This part holds the exhaust filter inside a robot vacuum's dirt bin. The owner pulls it up to clean it, and it must stay in when the bin is tipped out.

Datum: bin floor at the inner face of the rear wall, which leans outward 2°.
- Air leaves through the wall's opening, 67 x 14 mm, from 23.5 mm up.
- Two upright rails face the wall, inner edges 100 apart. The gap from wall to rail is 14.5 mm at the floor and widens by 2.6° upward.
- Side guides on the rails are 106.6 apart and 7 mm deep toward the wall. Between them and the wall the bin is 120 wide.
- Rails and guides end 43.5 mm up; the cover is 53 mm up.
- To hold: pleated paper 102.5 x 46.5 x 8 and a 0.3 mm mesh on the dirt side.
- Foam, 3 mm thick, squeezed to 2.2, seals it to the wall.
- Must not go in back to front. Suction 15 mbar.
- 100,000 a year.

The frame is a shallow tray, 106 x 50 x 12 mm, with its open side to the wall. Moulded in ABS with walls of about 1.6 mm, it comes straight off its core.

Its floor, 1.5 mm thick, faces the dirt. Three windows of 30.8 x 41 mm leave 2.5 mm bars that carry the mesh, with the paper behind.

The gap to the rails widens upward, so each end has a wedge of the same 2.6°, from 0.6 mm high near the foot to 2.3 near the top. The frame slides down loosely and tightens only as it seats. The wedges then press the foam to the wall and hold the frame when the bin is tipped. Suction pushes the same way, with about 0.0015 × 106 × 50 = 8 N.

Flanges 3 mm wide stand out at both ends beside the open face. The right way round, they pass between guides and wall. Reversed, they land on the rails' tops and the frame stays visibly high.

The model, in CadQuery:

```python
"""Filter frame. Two wedges press its open side to the bin's rear wall, and keep it in when the bin is tipped out; its bars carry the mesh.

The origin is the middle of the open side, 25.1 mm above the bin's floor and 2.2 mm from the wall; y points up the wall, z toward it.
"""

import math
import cadquery as cq

SIDES = (1, -1)  # the frame's two ends
RIB = 1.5
RIB_DRAFT = 0.6
LEAN = 2.0
FILTER = (106.0, 50.0, 12.0)
FILTER_FLANGE = 3.0
FILTER_WEDGE = 0.3


def slope(degrees):
    return math.tan(math.radians(degrees))


def oblong(w, h, r):
    return cq.Sketch().rect(w, h).vertices().fillet(r)


w, h, deep = FILTER
face = lambda y: -deep - FILTER_WEDGE - (y + h / 2) * slope(LEAN + RIB_DRAFT)
low, high = 6 - h / 2, h / 2 - 6
wedge = [(low - 3, 0.5 - deep), (low - 3, -deep), (low, face(low)), (high, face(high)), (high + 3, -deep), (high + 3, 0.5 - deep)]

frame = cq.Workplane("XY").placeSketch(oblong(w, h, 3)).extrude(-deep, taper=RIB_DRAFT)
flange = cq.Workplane("XY").placeSketch(oblong(w + 2 * FILTER_FLANGE, h - 8, 1.5)).extrude(-RIB)
frame = frame.union(flange)
for s in SIDES:
    frame = frame.union(
        cq.Workplane("YZ", origin=(s * (w / 2 - 1.8), 0, 0)).polyline(wedge).close().extrude(s * 1.5)
    )

inside = cq.Workplane("XY").placeSketch(oblong(w - 3.2, h - 3.2, 1.4)).extrude(RIB - deep, taper=RIB_DRAFT)
frame = frame.cut(inside)
for k in (-1, 0, 1):
    frame = frame.cut(
        cq.Workplane("XY", origin=(k * (w / 3 - 2), 0, -deep))
        .placeSketch(oblong(w / 3 - 4.5, h - 9, 2))
        .extrude(RIB)
    )

result = frame
```
